- End stop for the piston of a 32 mm air cylinder, one at each end of the stroke. The same part should fit both places. Heights run from its seating plane.
- Front place: a hub 1 mm high, 17.3 mm across at the plane and 18.2 mm from 0.8 mm up. Around it the face is flat to 28.4 mm.
- Rear place: a recess 1 mm deep, 26.7 mm across at its floor and 25.8 mm from 0.8 mm up.
- The piston must stop 2 mm above the plane in both.
- At the rear a 9.5 mm screw head enters the middle.
- Load: 563 N of air force, plus 20 kg arriving at 100 mm/s.
- When the piston rests on it, air must still reach the piston's whole face.
- Lightly greased air, 0 to 60 °C. No glue.
- 24,000 a year.

One ring can serve a hub and a recess if its foot is undercut on both sides. The foot is 17 mm inside and 27 mm outside, and both flanks lean in at 30° over 0.8 mm. It grips the hub from without or the recess from within, with 0.3 mm of interference on the diameter.

Nitrile of 80 Shore A stands the grease and snaps over the undercuts. It is pressed in a shut mould that parts at the flat back, the widest plane, and 24,000 a year justify the mould.

The ring is 2 mm thick, so 1 mm stands proud of either cover. Four radial grooves, 2 mm wide and 0.5 mm deep, let air across the striking face. About 250 mm² of rubber remains in contact, so 563 N gives 2.3 MPa. How far the ring gives on impact is to be tested.

The model, in FreeCAD:

```python
"""Bumper. Rubber end stop; the grooves in its striking face let air onto the whole piston."""

import math
import FreeCAD as App
import Part
from FreeCAD import Vector

BUMPER_OUTSIDE = 27
BUMPER_INSIDE = 17
BUMPER_THICKNESS = 2
DOVETAIL_ANGLE = 30
DOVETAIL_HEIGHT = 0.8
DOVETAIL_BARB = DOVETAIL_HEIGHT * math.tan(math.radians(DOVETAIL_ANGLE))
BUMPER_VENTS = 4
BUMPER_VENT_WIDTH = 2
BUMPER_VENT_DEPTH = 0.5

inner, outer = BUMPER_INSIDE / 2, BUMPER_OUTSIDE / 2
profile = Part.makePolygon([
    Vector(inner, 0, 0),
    Vector(outer, 0, 0),
    Vector(outer - DOVETAIL_BARB, 0, DOVETAIL_HEIGHT),
    Vector(outer - DOVETAIL_BARB, 0, BUMPER_THICKNESS),
    Vector(inner + DOVETAIL_BARB, 0, BUMPER_THICKNESS),
    Vector(inner + DOVETAIL_BARB, 0, DOVETAIL_HEIGHT),
    Vector(inner, 0, 0),
])
bumper = Part.Face(profile).revolve(Vector(0, 0, 0), Vector(0, 0, 1), 360)

vent = Part.makeBox(BUMPER_INSIDE, BUMPER_VENT_WIDTH, BUMPER_VENT_DEPTH,
                    Vector(outer - BUMPER_INSIDE / 2, -BUMPER_VENT_WIDTH / 2, BUMPER_THICKNESS - BUMPER_VENT_DEPTH))
for i in range(BUMPER_VENTS):
    bumper = bumper.cut(vent.rotated(Vector(0, 0, 0), Vector(0, 0, 1), i * 360 / BUMPER_VENTS))

result = bumper.removeSplitter()
Part.show(result)
```
